- Stiffens the tip panel of a small aircraft's wing. The panel is 930 mm long and tapers to a rounded tip.
- Datum: the panel's inner end face. A closing rib fills its first 2 mm.
- A flat joiner bar, 11.6 mm thick and 16.8 mm high, is fixed permanently inside the spar and reaches 130 mm from the datum. It carries the panel's whole bending load.
- Clear height between the skins along the spar's line: 34 mm at the datum, 22 mm at 660 mm and 20 mm at about 725 mm.
- Bending at 4 g: 33 N m at the joiner's end, falling to nothing at the tip.
- Needed: 100 a year, at low cost and without tooling.

The joiner's size nearly settles the section. A stock 15 × 20 × 1.5 mm box tube in 6061-T6 is 12 × 17 mm inside, so the bar gets 0.1 mm above and below and 0.2 mm at its sides. That is a bond line, and it holds the bar straight.

With its rounded corners, the tube has a section modulus of 479 mm³. At the joiner's end, 33 N m gives 69 MPa against a yield of 240, so strength is ample and the tube needs no reinforcement.

It starts 3 mm from the datum, clear of the rib, and is 660 mm long. There the skins still leave it about 1 mm above and below. Some 60 mm further out a 20 mm tube would no longer fit, and the bending left in the tip is small enough for the skin.

No screw enters this spar, so two saw cuts finish it: no slots, no holes.

The part in CadQuery (millimetres):

```python
"""Outer spar. x runs outward from the tube's inner end, which lies 3 mm outboard of the panel's datum; z is up."""

import cadquery as cq

TUBE_CORNER = 0.5  # the inside radius of extruded box tube
SPAR_W = 15
SPAR_WALL = 1.5
OUTER_SPAR_H = 20
OUTER_SPAR_L = 660
width = SPAR_W
height = OUTER_SPAR_H
wall = SPAR_WALL
length = OUTER_SPAR_L

bore = (
    cq.Workplane("YZ")
    .rect(width - 2 * wall, height - 2 * wall)
    .extrude(length)
    .edges("|X")
    .fillet(TUBE_CORNER)
)

result = (
    cq.Workplane("YZ")
    .rect(width, height)
    .extrude(length)
    .edges("|X")
    .fillet(wall + TUBE_CORNER)
    .cut(bore)
)
```
